A robot's shoulder joint sits in a barrel, 98 mm outside and 88.2 mm inside, whose open end this part closes while it carries the bearing on which the arm's second cheek turns. With the barrel's end as datum, four M2.5 threads lie on a 93.1 mm circle, wires inside stand 1 mm out, the cheek's inner face turns past at 7.5 mm, and a 25 × 37 × 7 mm ball bearing, fixed in the cheek behind a 34.6 mm opening, starts at 8.5 mm. The arm can press on that bearing sideways with up to about 2,100 N, and 300 are needed a year.

Everything but four screw holes is round, so this is a turned piece of 6061-T6, drilled afterwards.

The sideways load should not hang on M2.5 screws. A spigot 4 mm long fits the barrel's bore with 0.03 mm of play and takes it. But the load acts 14 mm outside the spigot's middle and tips the lid with 2,100 × 14 = 29,400 N mm, which the 2.5 mm flange and its screws must hold. Even one screw alone, 95.6 mm from the far rim, would see only 29,400 / 95.6 = 308 N, and it is tightened to over 1,000 N.

Inside the flange a crown rises to 7 mm. That leaves 0.5 mm to the turning cheek, and puts the inner floor 4.5 mm outside the barrel's end, clear of the wires.

A stub carries the bearing. Its 28 mm shoulder passes the cheek's opening and ends at 8 mm, where the stub's 25 mm seat starts. The stub has 0.02 mm of play in the ring, so that the bearing can float along it and not fight the joint's own bearing. For that the shoulder stays 0.5 mm short of the ring. If it met the ring at 8.5 mm, the bearing would float only outward, and a cheek that sits slightly too far in would force the two bearings against each other. The stub is bored 19 mm. At its root the load gives 2,100 × 4 / 1,018 = 8 MPa. The crown's 2.5 mm floor is the weaker place. The load acts 6.25 mm outside its middle and bends it with 2,100 × 6.25 = 13,125 N mm. As a plate clamped at 40.1 mm radius round a stiff hub of 14 mm, for which the factor is 2.14, it sees 2.14 × 13,125 / (40.1 × 2.5²) = 112 MPa beside the stub. 6061-T6 yields at about 275, so it holds 2.4 times over.

The model, in CadQuery:

```python
"""Shoulder lid."""

import cadquery as cq

J2_FACE = 52  # output face from the shoulder centre
SCREW_CLEAR = 2.9  # M2.5
FIT = 0.03
SNUG = 0.02
LEAD = 0.5
JOINT_D = 88
PASTE_GAP = 0.1  # heat paste fills the gap between a joint and its frame
BEARING_BORE = 25
SHAFT_BORE = 19
bore, barrel = JOINT_D + 2 * PASTE_GAP, JOINT_D + 10
lid_pcd = (bore + barrel) / 2
HOUSING_LENGTH = 96.5
crown, flange, spigot_l, bearing_w, shoulder = 7, 2.5, 4, 7, 28
IDLER_LIP = 1  # the idler bearing's shoulder in its cheek
IDLER_FLOAT = 0.5  # from the stub's shoulder to the idler bearing, which can so float inward too
EDGE = 0.3
CROWN_EDGE = 1

seat = 2 * J2_FACE - HOUSING_LENGTH + IDLER_LIP  # from the barrel's end to the idler bearing
top = seat + bearing_w
floor = crown - 2.5
spigot = (bore - FIT) / 2
hollow = spigot - 4
crown_r = spigot - 1
stub = (BEARING_BORE - SNUG) / 2  # the idler bearing floats on the stub

# z = 0 lies on the barrel's end, and the stub points to +z.
outline = [
    (hollow, -spigot_l),
    (spigot - EDGE, -spigot_l),
    (spigot, -spigot_l + EDGE),
    (spigot, 0),
    (barrel / 2, 0),
    (barrel / 2, flange - EDGE),
    (barrel / 2 - EDGE, flange),
    (crown_r, flange),
    (crown_r, crown - CROWN_EDGE),
    (crown_r - CROWN_EDGE, crown),
    (shoulder / 2, crown),
    (shoulder / 2, seat - IDLER_FLOAT),
    (stub, seat - IDLER_FLOAT),
    (stub, top - LEAD),
    (stub - LEAD, top),
    (SHAFT_BORE / 2 + EDGE, top),
    (SHAFT_BORE / 2, top - EDGE),
    (SHAFT_BORE / 2, floor),
    (hollow, floor),
]

result = (
    cq.Workplane("XZ")
    .polyline(outline)
    .close()
    .revolve(360, (0, 0, 0), (0, 1, 0))
    .copyWorkplane(cq.Workplane("XY", origin=(0, 0, flange)))
    .polarArray(lid_pcd / 2, 45, 360, 4)
    .hole(SCREW_CLEAR, flange)
)
```
